- Keeps a hardened steel idler gear from wandering along its fixed pin inside a greased gear housing.
- Pin: 8 mm diameter. Measured along it from the gear's outer face, the cover's boss begins at 16.75 mm; the boss is 14 mm across.
- The gear runs on a needle bearing with a 12 mm cup, flush with the gear's face, and turns at up to 620 rpm.
- Another gear, 46.3 mm in radius, turns beside it with its axis 62.5 mm from the pin.
- Spur teeth, so there is no steady side thrust, only knocks.
- 6 a year.

Only light rubbing contact is expected, and the neighbour is a hardened gear. Acetal slides on it in grease without scoring it, and the piece is turned from bar and parted off.

The length is 16.5 mm, which leaves 0.25 mm of play in the gap so the gear never binds. The bore is 8.2 mm and slips over the pin. An outside of 14 mm matches the cover's boss and reaches past the 12 mm bearing cup, so the gear's own face also meets the spacer. It stays 9 mm clear of the large gear. All edges are broken 0.3 mm.

CAD program (CadQuery, mm):

```python
"""Idler spacer."""

import cadquery as cq

NEEDLE = (8, 12, 10)
STAGE = 16.5  # the spacer's length
PIN_D = 8
EDGE = 0.3

result = (
    cq.Workplane("XY")
    .circle(NEEDLE[1] / 2 + 1)
    .circle((PIN_D + 0.2) / 2)
    .extrude(STAGE)
    .faces("<Z or >Z")
    .edges()
    .chamfer(EDGE)
)
```
